Idle rollers run on top of a curtain rod, each on a fixed 3.5 mm stainless axle between two walls 21 mm apart. This is the roller's core; a soft tread 20 mm long is moulded over it, at least 1.5 mm thick, up to 18.4 mm across. The rod presses with up to 36 N, on a short patch that lies anywhere from 5 to 17 mm from the upper wall, depending on the rod's thickness. It turns at 65 to 90 rpm for a few minutes a day, without oil, and stands loaded the rest of the time. Four go in each device, so 800,000 a year.

Running dry on steel without a bush points to acetal, injection moulded.

A solid core of 14.6 mm would be thick, slow to cool and prone to sink marks. I make it hollow: a sleeve round the axle, a rim about 1.3 mm thick, and a floor at the lower end. The load can fall near the open end, where a bare rim would bend inward. Six spokes, 0.8 mm thick, carry the rim along nearly its whole length, with 0.4 mm fillets at their roots.

The core is 20.7 mm long, which leaves 0.15 mm at each wall, and only the narrow sleeve ends can rub. The bore is 3.7 mm over the middle 5.6 mm and widens toward both mouths for draft. A ridge 0.4 mm high round the middle keeps the tread from creeping sideways, as soft plastics hardly bond to acetal. The mould parts at this ridge.

CAD program (CadQuery, mm):

```python
"""Roller hub, on its axle: Z runs down from the upper wall, at Z = 10.9, to the lower one, at 31.9. Closed at the lower end."""

import math
import cadquery as cq

DRAFT = 0.6  # degrees, on ribs, bosses and pockets
PLAY = 0.15  # between mouldings that slide
WIRE_PLAY = 0.2
WIRE_D = 3.5
WINDOW_S = (10.9, 31.9)
ROLLER_L = 20
ROLLER_HUB_D = 14.6
SPOKES, SPOKE_T, SPOKE_R, SPOKE_SUNK = 6, 0.8, 0.4, 2  # in the roller's hollow hub, they carry its rim wherever the rod bears


def tan(angle):
    return math.tan(math.radians(angle))


def about(middle, width):
    return middle - width / 2, middle + width / 2


def turned(*profile):
    """A profile of radius and height, revolved about Z."""
    return cq.Workplane("XZ").polyline(profile).close().revolve(360, (0, 0), (0, 1))


def drafted_bore(d, start, land, end, lead_in=0.2):
    """A hole along Z that fits over the span land, and widens from there to both mouths."""
    low, high = (d / 2 + tan(DRAFT) * run for run in (land[0] - start, end - land[1]))
    return turned((0, start), (low + lead_in, start), (low, start + lead_in), (d / 2, land[0]), (d / 2, land[1]), (high, end - lead_in), (high + lead_in, end), (0, end))


ROLLER_S = about(sum(WINDOW_S) / 2, ROLLER_L)


def roller_hub_rim():
    """The ridge in the middle keys the tread."""
    r, middle = ROLLER_HUB_D / 2, sum(ROLLER_S) / 2
    return [(r - 0.15, ROLLER_S[0] + 0.4), (r, middle - 2), (r + 0.4, middle), (r, middle + 2), (r - 0.15, ROLLER_S[1] - 0.4)]


start, end, r = WINDOW_S[0] + PLAY, WINDOW_S[1] - PLAY, WIRE_D / 2 + 1.3
rim = roller_hub_rim()
sleeve, inside, spokes_s = r + 0.05, rim[0][0] - 1.25, rim[0][1] + SPOKE_SUNK
pockets = (
    cq.Sketch()
    .circle(inside)
    .circle(sleeve, mode="s")
    .parray(inside, 0, 360, SPOKES)
    .rect(2 * inside, SPOKE_T, mode="s")
    .reset()
    .vertices()
    .fillet(SPOKE_R)
    .reset()
)
part = turned((0, start), (r, start), (sleeve, spokes_s), (inside, spokes_s), (inside + 0.05, rim[0][1]), *rim,
              (rim[-1][0] - 1, rim[-1][1] - 0.4), (r, rim[-1][1] - 0.4), (r - 0.2, end), (0, end))
part = part.cut(
    cq.Workplane("XY", origin=(0, 0, spokes_s))
    .placeSketch(pockets)
    .extrude(rim[-1][1] - 1.8 - spokes_s, taper=DRAFT)
)
part = part.cut(drafted_bore(WIRE_D + WIRE_PLAY, start, about(sum(ROLLER_S) / 2, 5.6), end, 0.3))

result = part
```
